Cover the right front quarter of a patrol robot. Datum: centreline, ground, nose face; "back" is behind the nose face, mm.

The body is 275 wide to each side, with a front corner of radius 100; this cover ends 310 back.
- Floor plate: top at 230; M4 screws from below at 76 and 168 out, 26 back.
- Deck: 2 thick, rising at 17 degrees from height 363 at 30 back, curving over at radius 400 from 232 back; M4 at (150 out, 43 back) and (232, 215).
- Side panel: joins at the rear; M4 at 338 back, height 311.
- Post inside the wall: M4 at 268 back, height 287.
- Lamp: 82 x 48, corners 18, facing 39 degrees outward, middle at height 295; screws 104 apart.
- Sonar: 22 hole, 131 out, height 286.
- Sensor box: 113 to each side, from height 250 up, corners 12.

A foot near the deck's edge puts 375 N on 140 of it. Outdoors. 40 yearly.

The corner is curved in plan under a sloping deck, and most of the fixings are inside. Forming could not make the inward ledge and the bosses in one piece, and 40 a year will not pay for a mould. So the shell is sintered in PA12 and painted, with 6 mm walls.

The top edge bevels in by 30 mm and carries a ledge 22 mm wide and 3.5 mm thick under the deck. Under a foot the deck sags onto the ledge's inner edge: 375 N, 18 mm out from the bevel's inner face on 140 mm of ledge, bends it to about 24 MPa, half of the 48 MPa that PA12 bears.

A 3 mm wall would be too weak for that foot. At the bottom of the bevel the lever is 50 mm: 375 x 50 / (140 x 3² / 6) = 89 MPa, nearly twice what PA12 bears. So bevel and wall are 6 mm from the ledge down to the sill, which brings this to 22 MPa. Only the sill, close to the floor plate's edge, and the seats of lamp, sonar and post stay at 3 mm, the post's run out to the rear joint, because the cover slides on from ahead, past the post. That seat can take 53 of a foot's 140 mm; the other 87 alone would bear 375 x 50 / (87 x 6² / 6) = 36 MPa.

Two feet stand on the floor plate. They, the deck bosses and a tongue take brass M4 inserts, because the covers come off for service. The tongue runs 38 mm past the rear joint, behind the side panel, and keeps the two faces flush.

The lamp opening has 0.3 mm of play all round and a bezel sunk 1 mm. The notch for the sensor box leaves 0.5 mm.

The part in CadQuery (millimetres):

```python
"""Nose right. x = 0 is the centreline, with the robot's right at -x; z = 0 is the ground; the nose face lies at y = -450, and +y points back."""

import math
import cadquery as cq

FLOOR_Z = 226
FLOOR_T = 4
FLOOR_TOP = FLOOR_Z + FLOOR_T
BODY_HALF = 275
NOSE_Y = -450
NOSE_R = 100
BODY_Z = 228
BEVEL_W, BEVEL_H, SILL, BODY_WALL, LEDGE_W = 30, 34, 8, 3, 22
NOSE_WALL = 6  # bevel and wall, under a foot on the deck; sill and seats keep BODY_WALL
NOSE_SEAM = -140
SEAM = 0.5
MIDDLE_SEAM = 0.2  # nose and tail are in halves that fit the printer
RIDGE_Y, RIDGE_Z, RIDGE_R, NOSE_SLOPE, TAIL_SLOPE, DECK_T = -135, 450, 400, 17, 7.5, 2
NOSE_SCREW = (-182, 287)
PANEL_SCREW = (-112, 311)
SHELL_FEET_X, SHELL_FOOT_IN = (76, 168), 26
NOSE_DECK_SCREWS = [(150, -407), (232, -235)]
NOSE_SENSOR = (131, 286)
SENSOR_D = 22
LAMP_Z, LAMP_ANGLE, LAMP_W, LAMP_H, LAMP_R, LAMP_BEZEL = 295, 39, 82, 48, 18, 5
LAMP_BACK = 71
LAMP_SCREW_X = 52
BOX_HALF = 113
BOX_Z = 250
BOX_R = 12
CLEAR = {3: 3.4, 4: 4.5, 5: 5.5, 6: 6.6}  # ISO 273 medium
INSERT_HOLE, INSERT_DEPTH = 5, 10  # heat-set insert M4 x 8
SMALL_PILOT = 2.3  # tapping screw 2.9


def sin(degrees):
    return math.sin(math.radians(degrees))


def cos(degrees):
    return math.cos(math.radians(degrees))


def tan(degrees):
    return math.tan(math.radians(degrees))


def block(x, y, z):
    return (
        cq.Workplane()
        .box(x[1] - x[0], y[1] - y[0], z[1] - z[0], centered=False)
        .translate((x[0], y[0], z[0]))
    )


RIDGE_TURN = NOSE_SLOPE + TAIL_SLOPE
RIDGE_START = RIDGE_Y - RIDGE_R * tan(RIDGE_TURN / 2) * cos(NOSE_SLOPE)
RIDGE_END = RIDGE_Y + RIDGE_R * tan(RIDGE_TURN / 2) * cos(TAIL_SLOPE)
CREST_Y = RIDGE_START + RIDGE_R * sin(NOSE_SLOPE)


def deck_z(y):
    """Height of the deck: two slopes and the round ridge between them."""
    if y <= RIDGE_START:
        return RIDGE_Z + (y - RIDGE_Y) * tan(NOSE_SLOPE)
    if y >= RIDGE_END:
        return RIDGE_Z - (y - RIDGE_Y) * tan(TAIL_SLOPE)
    return deck_z(RIDGE_START) + math.sqrt(RIDGE_R**2 - (y - CREST_Y) ** 2) - RIDGE_R * cos(NOSE_SLOPE)


def wall_section(x, y, inward):
    """The wall where the body's outline passes (x, y): sill, side, shoulder bevel and the ledge under the deck."""
    def at(depth, z):
        return (x + inward[0] * depth, y + inward[1] * depth, z)

    def under_deck(depth, drop):
        return at(depth, deck_z(y + inward[1] * depth) - drop)

    shoulder, seat = deck_z(y + inward[1] * BEVEL_W) - BEVEL_H, DECK_T + 0.6
    outside = [at(SILL, BODY_Z), at(0, BODY_Z + SILL), at(0, shoulder), under_deck(BEVEL_W, 0)]
    top = [
        under_deck(BEVEL_W, seat),
        under_deck(BEVEL_W + LEDGE_W, seat),
        under_deck(BEVEL_W + LEDGE_W, seat + 3.5),
        under_deck(BEVEL_W + 3.6, seat + 3.5),
    ]
    inside = [
        at(NOSE_WALL, shoulder - 2.2),
        at(NOSE_WALL, BODY_Z + SILL + 4.2 - NOSE_WALL),
        at(SILL + 4.2, BODY_Z),  # the sill clears the floor plate
    ]
    return cq.Wire.makePolygon(outside + top + inside, close=True)


def corner_walls():
    """Sections along one end of the body, round its corner, and along the side to the seam."""
    cx, cy = BODY_HALF - NOSE_R, NOSE_Y + NOSE_R
    across = [wall_section(x, NOSE_Y, (0, 1)) for x in (MIDDLE_SEAM / 2, cx)]
    corner = [
        wall_section(cx + NOSE_R * sin(a), cy - NOSE_R * cos(a), (-sin(a), cos(a)))
        for a in range(0, 91, 10)
    ]
    side = [wall_section(BODY_HALF, cy + (NOSE_SEAM - cy) * k / 10, (-1, 0)) for k in range(11)]
    return across, corner, side


LAMP_AT = cq.Vector(BODY_HALF - NOSE_R, NOSE_Y + NOSE_R, LAMP_Z)
LAMP = cq.Plane(
    origin=LAMP_AT,
    xDir=(cos(LAMP_ANGLE), sin(LAMP_ANGLE), 0),
    normal=(sin(LAMP_ANGLE), -cos(LAMP_ANGLE), 0),
)  # z points out of the corner


def lamp_block(margin):
    """The lamp's outline, grown by margin, from its back out through the corner."""
    outline = (
        cq.Sketch()
        .rect(LAMP_W + 2 * margin, LAMP_H + 2 * margin)
        .vertices()
        .fillet(LAMP_R + margin)
    )
    return cq.Workplane(LAMP).workplane(offset=LAMP_BACK).placeSketch(outline).extrude(40)


def corner_cylinder(radius):
    return cq.Workplane(origin=LAMP_AT.toTuple()).cylinder(2 * LAMP_H, radius)


across, corner, side = corner_walls()
nose = (
    cq.Workplane(obj=cq.Solid.makeLoft(across))
    .union(cq.Workplane(obj=cq.Solid.makeLoft(corner)))
    .union(cq.Workplane(obj=cq.Solid.makeLoft(side)))
)

# notch for the front box
notch = (
    cq.Workplane()
    .box(2 * (BOX_HALF + SEAM), 70, 200, centered=(True, False, False))
    .edges("|Y")
    .fillet(BOX_R + SEAM)
    .translate((0, NOSE_Y - 10, BOX_Z - SEAM))
)
nose = nose.cut(notch)

nose = nose.cut(lamp_block(0.3))
# sunk bezel round the lamp
nose = nose.cut(lamp_block(LAMP_BEZEL).cut(corner_cylinder(NOSE_R - 1)))
# seat inside the wall for the lamp's skirt
nose = nose.cut(lamp_block(3.5).intersect(corner_cylinder(NOSE_R - BODY_WALL)))

x, z = NOSE_SENSOR
nose = nose.cut(cq.Workplane("XZ", origin=(x, NOSE_Y - 1, z)).circle(SENSOR_D / 2).extrude(-5))
# the sonar's sleeve snaps in here
nose = nose.cut(
    cq.Workplane("XZ", origin=(x, NOSE_Y + BODY_WALL, z)).circle((SENSOR_D + 4) / 2).extrude(-5)
)

# the post's seat, open at the rear joint
y, z = NOSE_SCREW
nose = nose.cut(
    block(
        (BODY_HALF - NOSE_WALL - 1, BODY_HALF - BODY_WALL),
        (y - 11, NOSE_SEAM + 1),
        (BODY_Z + SILL + 1.2, z + 11),
    )
)

lamp_screws = (
    cq.Workplane(LAMP)
    .workplane(offset=LAMP_BACK)
    .pushPoints([(-LAMP_SCREW_X, 0), (LAMP_SCREW_X, 0)])
)
nose = nose.union(lamp_screws.circle(3.5).extrude(11.5, combine=False))
nose = nose.cut(lamp_screws.circle(SMALL_PILOT / 2).extrude(9.5, combine=False))

# Feet on the floor, the tongue behind the side panel, and bosses under the deck
foot = [(8.5, 0), (SHELL_FOOT_IN + 8, 0), (SHELL_FOOT_IN + 8, 13), (1.5, 17), (1.5, 7)]
for x in SHELL_FEET_X:
    nose = nose.union(
        cq.Workplane("YZ", origin=(x, NOSE_Y, FLOOR_TOP)).polyline(foot).close().extrude(7, both=True)
    )
    nose = nose.cut(
        cq.Workplane(origin=(x, NOSE_Y + SHELL_FOOT_IN, FLOOR_TOP))
        .circle(INSERT_HOLE / 2)
        .extrude(INSERT_DEPTH)
    )

y, z = PANEL_SCREW
inner = BODY_HALF - BODY_WALL
nose = (
    nose.union(block((inner - 11, inner), (NOSE_SEAM - 1, y + 10), (z - 12, z + 12)))
    .union(block((inner - 11, inner + 1), (NOSE_SEAM - 22, NOSE_SEAM - 1), (z - 12, z + 12)))
    .cut(
        cq.Workplane("YZ", origin=(inner, y, z))
        .circle(INSERT_HOLE / 2)
        .extrude(-(INSERT_DEPTH + 1))
    )
)

for x, y in NOSE_DECK_SCREWS:
    deck = cq.Plane(
        origin=(x, y, deck_z(y)), xDir=(1, 0, 0), normal=(0, -sin(NOSE_SLOPE), cos(NOSE_SLOPE))
    )
    nose = nose.union(cq.Workplane(deck).workplane(offset=-DECK_T).circle(6).extrude(-11))
    nose = nose.cut(
        cq.Workplane(deck).workplane(offset=-DECK_T).circle(INSERT_HOLE / 2).extrude(-INSERT_DEPTH)
    )

nose = nose.cut(
    cq.Workplane("YZ", origin=(BODY_HALF + 1, *NOSE_SCREW)).circle(CLEAR[4] / 2).extrude(-5)
)

result = nose.mirror("YZ")
```
